The fixed part of a small outrunner motor holds the wound stator and the shaft's bearings, and stands on a 3 mm plate from which four M2 × 5 screws come up on a 9 mm circle. Heights count from the plate's top face, along the motor's axis: the stator, 6.5 mm in the bore and 4 mm high, is centred at 6.6 mm and its copper hangs 1.1 mm lower; two 2 × 5 × 2.5 mm ball bearings carry the shaft, the lower flush with the plate and the upper ending at 9 mm; up to 10.2 mm, the turning bell and magnets stay outside a radius of 7.7 mm. The rotor lifts 4 N, reacts with 0.037 N m and runs at 32,000 rpm; 12,000 a year.

Stator and both bearings must share one axis at 32,000 rpm, so a single turned piece carries all three. 7075-T6 holds small threads and thin walls well.

The tube is 6.46 mm outside, which leaves a glue gap in the stator's bore. A 7 mm step ends at 4.6 mm and sets the stator's height. Inside, the seats are 5.02 mm: the bearings are bonded, because a press fit would take up the play of such thin rings. Between them the bore narrows to 4.2 mm, a shoulder that touches only the outer rings.

Four feet, 2.5 mm thick, are milled free and tapped M2. The screws enter 2 mm, so they end inside the feet and can't reach the copper at 3.5 mm. The torque puts only 37 / (4 × 4.5) = 2 N on each screw.

CAD program (CadQuery, mm):

```python
"""Motor base. Four feet, and the tube that carries the stator outside and two MR52 bearings inside."""

from math import radians, tan
import cadquery as cq

MOTOR_PCD = 9
BASE_T, LUG_R, BASE_WAIST, SCALLOP_R = 2.5, 1.9, 4.2, 2.2
GLUE_GAP = 0.04
LEAD_IN = 0.3
LEAD_ANGLE = 30
STATOR_BORE, TUBE_H, TUBE_STEP_D, TUBE_RELIEF = 6.5, 9, 7, 4.2
TUBE_D = STATOR_BORE - GLUE_GAP
BEARING_OD = 5
BEARING_W = 2.5
BEARING_SEAT = BEARING_OD + 0.02  # bonded: a press fit would take up the play of so thin a bearing
STATOR_Z = 4.6


def turned(points):
    """A half section (r, z) revolved about Z."""
    return cq.Workplane("XZ").polyline(points).close().revolve(360, (0, 0, 0), (0, 1, 0))


def flare(length=LEAD_IN, angle=LEAD_ANGLE):
    """How far a lead-in of that length opens on each side."""
    return length * tan(radians(angle))


seat, relief, tube, step = BEARING_SEAT / 2, TUBE_RELIEF / 2, TUBE_D / 2, TUBE_STEP_D / 2
scallops = (
    cq.Workplane("XY")
    .polarArray(BASE_WAIST + SCALLOP_R, 45, 360, 4)
    .circle(SCALLOP_R)
    .extrude(BASE_T)
)
base = (
    cq.Workplane("XY")
    .circle(MOTOR_PCD / 2 + LUG_R)
    .circle(tube)
    .polarArray(MOTOR_PCD / 2, 0, 360, 4)
    .circle(2 / 2)  # M2
    .extrude(BASE_T)
    .cut(scallops)
    .union(turned([(seat + flare(), 0), (step, 0), (step, STATOR_Z), (tube, STATOR_Z), (tube, TUBE_H - LEAD_IN), (tube - flare(), TUBE_H),
                   (seat + flare(), TUBE_H), (seat, TUBE_H - LEAD_IN), (seat, TUBE_H - BEARING_W), (relief, TUBE_H - BEARING_W),
                   (relief, BEARING_W), (seat, BEARING_W), (seat, LEAD_IN)]))
)

result = base
```
